A sliding latch holds a robot's dust bin in place, and goes into the bin from below. This part shuts it in, stops it and carries its spring. Datum: robot's centre on the floor, y rearward, z up; mm.
- Its bed in the bin has a roof at z 28 and is 74 wide at y 131.5, 80 at y 136 and 67 at y 159.
- Pilot holes of 2.0 for screws 2.6 × 8 open in that roof at x ±30.5, y 144.6.
- The latch is 51 wide and stands behind y 152. A runner on each flank, at x 25.5 to 27.9 and y 152 to 154, reaches down to its foot. Its foot rests at z 30.5 and must stop after 2.5 of travel.
- The spring, 5 inside, stands at x 0, y 145.5 and pushes with up to 4 N. A hard thumb adds 50 N.
- Stay above this limit: z 10 to radius 135, then rising evenly to z 25 at radius 152, and z 25 beyond.
- 100,000 a year.

The latch needs a stop at z 28, and the underside lies up to 18 mm below that. A solid block so thick would sink and cool slowly, so I mould a hollow one in polycarbonate, which takes a hard thumb.

Its top at z 28 is the stop itself. Under it, pockets cored from below leave a roof of 1.6 mm on ribs about 1.3 mm thick, which carry the spring. The latch's runners land behind them, on the two solid arms beside the open rear, which are 3 mm thick there. The arms carry the push to two screws. At worst it comes at the runners' rear, y 154, and pries about the front edge at y 132, so each screw holds 54 × 22 / 12.6 / 2 = 47 N. The screw heads sit in deep holes under a 2 mm floor, so the short screws reach the bin and nothing hangs below.

A peg 4.4 mm across and 3 mm high centres the spring. Its tip also takes the gate, where the mark touches nothing. The rear middle is left open behind y 150.6. Both sides are hollowed from above, and the outside follows the bin's cone, with 3 mm left at the rear.

The part in build123d (millimetres):

```python
"""Latch retainer."""

from functools import cache
from math import acos, atan2, cos, degrees, radians, sin, tan
from build123d import *

CUT = Mode.SUBTRACT
KEEP = Mode.INTERSECT
SIDES = (1, -1)  # left, right


def bearing_at(radius, angle):
    """The point at that radius, so many degrees from the nose toward the left."""
    return radius * sin(radians(angle)), -radius * cos(radians(angle))


def both(*points):
    return [(s * x, y) for x, y in points for s in SIDES]


WALL = 2.0
RIB = 1.6
DRAFT, TALL = 1.0, 0.6  # degrees on short and on tall faces
SHUT_OFF = 3.5  # degrees where the mould's halves shut on each other
CLEAR = 2.9
SPOT = 5.4
BELLY = 10
RIM_Z = 20
SKIRT_Z = 29.5
FLAT_R, CONE_R, RAMP_R, RAMP_END = 135, 157.5, 101.5, (146.2, 19.4)
STEP_A = 101.5
BRUSH = (-100, -90)
DISH_Z = 20.4
DISH_FLAT = 13
DISH_BEND = 20
DISH_A = 38
LATCH_W = 25.5
LATCH_Z = 30.5
LATCH_TRAVEL = 2.5
RUNNER_Y = (152, 154)
RETAINER_SCREWS = both((30.5, 144.6))
RETAINER_TOP = LATCH_Z - LATCH_TRAVEL
LATCH_SPRING_Y = 145.5


def faces_of(sketches):
    return [f for s in sketches for f in faces_of(s)] if isinstance(sketches, (list, tuple)) else list(sketches.faces())


def outline(*corners):
    """A polygon; a corner (x, y, r) is rounded."""
    points, ends, edges = [Vector(*c[:2]) for c in corners], [], []
    for k, (corner, here) in enumerate(zip(corners, points)):
        if len(corner) > 2 and corner[2]:
            back, on = (points[k - 1] - here).normalized(), (points[(k + 1) % len(points)] - here).normalized()
            half = acos(back.dot(on)) / 2
            ends.append((here + back * (corner[2] / tan(half)), here + on * (corner[2] / tan(half))))
            edges.append(Edge.make_three_point_arc(ends[-1][0], here + (back + on).normalized() * (corner[2] / sin(half) - corner[2]), ends[-1][1]))
        else:
            ends.append((here, here))
    return closed(edges + [Edge.make_line(a[1], b[0]) for a, b in zip(ends, ends[1:] + ends[:1]) if (a[1] - b[0]).length > 1e-6])


def closed(edges):
    face = Face(Wire(edges))
    return face if face.normal_at().Z > 0 else -face


def rect(x0, x1, y0, y1, r=0):
    return outline((x0, y0, r), (x1, y0, r), (x1, y1, r), (x0, y1, r))


def disc(d, at=(0, 0)):
    return Face(Wire.make_circle(d / 2, Plane((*at, 0))))


def discs(d, points):
    return [disc(d, p) for p in points]


def sector(r0, r1, a0, a1):
    """Part of a ring between two bearings from the nose."""
    arcs = [Edge.make_three_point_arc(*[bearing_at(r, a) for a in (a0, (a0 + a1) / 2, a1)]) for r in (r0, r1)]
    return closed(arcs + [Edge.make_line(bearing_at(r0, a), bearing_at(r1, a)) for a in (a0, a1)])


def eased(sketch, radius, way=0):
    """A sketch with its inside (1), its outside (-1) or all of its corners rounded."""
    faces = []
    for face in faces_of(sketch):
        edges = face.outer_wire().order_edges()
        turns = [(b @ 0, (a % 1).cross(b % 0).dot(face.normal_at())) for a, b in zip(edges, edges[1:] + edges[:1])]
        sharp = [v for v in face.vertices() for at, turn in turns if (Vector(v) - at).length < 1e-4 and abs(turn) > 0.02 and way * turn <= 0]
        faces.append(face.fillet_2d(radius, sharp) if sharp else face)
    return faces


def pair(shapes):
    """Sketches or solids of the left side, with their mirror images."""
    shapes = shapes if isinstance(shapes, list) else [shapes]
    return shapes + [s.mirror(Plane.YZ) for s in shapes]


def prism(sketches, z0, z1, taper=DRAFT, on=Plane.XY, true_at=None):
    """Extrusions from z0 to z1 that narrow toward z1 by the taper (widen, if it is negative); they have the sketch's size at z0, or at true_at."""
    way, solids = Vector(0, 0, 1 if z1 > z0 else -1), []
    for face in faces_of(sketches):
        with BuildPart() as feature:
            extrude(face.moved(Pos(0, 0, z0)), abs(z1 - z0), dir=way)
            if taper:
                flanks = [f for f in feature.faces() if abs(f.normal_at().Z) < 0.5]
                draft(flanks, Plane((0, 0, z0 if true_at is None else true_at), z_dir=way), taper)
        solids.append(feature.part.solid().moved(Location(on)))
    return solids


def pad(*args, **words):
    add(prism(*args, **words))


def pocket(*args, **words):
    add(prism(*args, **words), mode=CUT)


def lathe(profile, a0=None, a1=None, at=(0, 0)):
    """A profile in radius and height, revolved all round or between two bearings from the nose."""
    with BuildPart() as feature:
        revolve((outline(*profile) if isinstance(profile, list) else profile).moved(Location(Plane.XZ)), Axis.Z, 360 if a0 is None else a1 - a0)
    return feature.part.solid().rotate(Axis.Z, 0 if a0 is None else a0 - 90).moved(Pos(*at, 0))


def shared(solids, *bounds):
    """What lies both in any of the solids and in all of the bounds."""
    with BuildPart() as feature:
        add(solids)
        for bound in bounds:
            add(bound, mode=KEEP)
    return feature.part


def corners(part, way=1):
    """The edges of a solid's sharp inside (1) or outside (-1) corners."""
    sides = {}
    for face in part.faces():
        for edge in face.edges():
            sides.setdefault(edge, []).append(face)
    return ShapeList(edge for edge, faces in sides.items() if len(faces) == 2 for a, b in [[face.normal_at(edge @ 0.5) for face in faces]] if a.dot(b) < 0.6 and way * b.cross(a).dot(edge % 0.5) > 0)


def blend(body, radius, where=lambda box: True, way=1):
    """Rounds the sharp inside (1) or outside (-1) corners of a body that is being built, or those whose bounding box passes the test."""
    fillet([edge for edge in corners(body.part, way) if where(edge.bounding_box())], radius)


def rounded(solids, radius, where=lambda box: True, way=-1):
    """Solids with their outside corners rounded; what is cut with them has round inside corners."""
    done = []
    for solid in solids if isinstance(solids, list) else solids.solids():
        with BuildPart() as feature:
            add(solid)
            blend(feature, radius, where, way)
        done.append(feature.part.solid())
    return done


def level(*heights):
    """The test for edges that lie flat at one of those heights."""
    return lambda box: box.size.Z < 0.01 and any(abs(box.min.Z - z) < 0.01 for z in heights)


RAMP_A, RAMP_RUN = degrees(atan2(-BRUSH[0], -BRUSH[1])), (RAMP_END[0] - RAMP_R) / (RAMP_END[1] - BELLY)


def ahead_of_step(low, high, lift=0):
    """What lies ahead of the step from the front rim to the skirt. The mould's halves shut on each other there, so it leans"""
    return prism(sector(FLAT_R + 3, 250, -STEP_A, STEP_A), low, high, -SHUT_OFF, true_at=SKIRT_Z - lift)


def dishes():
    bend = (DISH_FLAT + DISH_BEND * tan(radians(DISH_A / 2)), DISH_Z)
    return [lathe([(0, DISH_Z), (*bend, DISH_BEND), (bend[0] + (DISH_Z - BELLY + 1) / tan(radians(DISH_A)), BELLY - 1), (0, BELLY - 1)], at=p) for p in both(BRUSH)]


def cone_r(z):
    return FLAT_R + (CONE_R - FLAT_R) * (z - BELLY) / (SKIRT_Z - BELLY)


@cache
def belly(lift):
    """All that lies above the underside, raised by lift: flat belly, cone, front rim, nose ramp and the two brush dishes."""
    with BuildPart() as body:
        add(lathe([(0, BELLY), (FLAT_R, BELLY), (CONE_R, SKIRT_Z), (260, SKIRT_Z), (260, 120), (0, 120)]))
        add(ahead_of_step(RIM_Z, 40, lift))
        add([lathe([(RAMP_R - RAMP_RUN, BELLY - 1), (RAMP_END[0], BELLY - 1), RAMP_END], -RAMP_A, RAMP_A)] + dishes(), mode=CUT)
    return body.part.moved(Pos(0, 0, lift))


def bowl(lift, rim=SKIRT_Z):
    """All that lies above the belly's flat and cone, raised by lift, with their creases rounded."""
    return lathe([(0, BELLY + lift), (FLAT_R, BELLY + lift, 4), (cone_r(rim), rim + lift, 2), (260, rim + lift), (260, 120), (0, 120)]).rotate(Axis.Z, -90)


def retainer_plan(by=0):
    right = [(36.6 + by, 131.8 - by), (40 + by, 136, 4 + by), (33 + by, 159 + by)]
    return outline(*right, *[(-c[0], *c[1:]) for c in right[::-1]])


cells = [rect(x - 4.15, x + 4.15, 136.5, 148.8) for x in (-14.4, -4.8, 4.8, 14.4)] + pair([rect(20, 24.8, 136.5, 141.3), rect(20, 24.8, 142.6, 148.8)])
with BuildPart() as retainer:
    add(shared(rounded(prism(retainer_plan(), RETAINER_TOP, 5, TALL), RIB / 2, level(RETAINER_TOP)), belly(0).fuse(*prism(disc(340), RETAINER_TOP - 3, 60, 0))))
    pocket(rect(-LATCH_W - 0.4, LATCH_W + 0.4, RUNNER_Y[0] - 1.4, 175), RETAINER_TOP + 1, 5, -TALL, true_at=RETAINER_TOP)
    hollows = retainer_plan(-RIB) - outline((-26.6, 135), (26.6, 135), (26.6, 140.5), (40, 140.5), (40, 170), (-40, 170), (-40, 140.5), (-26.6, 140.5))
    add(rounded(shared(prism(eased(hollows, 1.6), RETAINER_TOP + 1, 5, TALL, true_at=RETAINER_TOP), bowl(WALL)), 0.4, lambda box: box.min.Z < RETAINER_TOP), mode=CUT)
    pad(disc(4.4, (0, LATCH_SPRING_Y)), RETAINER_TOP, RETAINER_TOP + 3)
    add(rounded(prism(cells, 5, RETAINER_TOP - RIB, TALL, true_at=20), RIB / 2, lambda box: box.max.Z > 6) + prism(discs(SPOT, RETAINER_SCREWS), 5, RETAINER_TOP - WALL, TALL, true_at=RETAINER_TOP - WALL) + prism(discs(CLEAR, RETAINER_SCREWS), 20, 35, 0), mode=CUT)

result = retainer.part
```
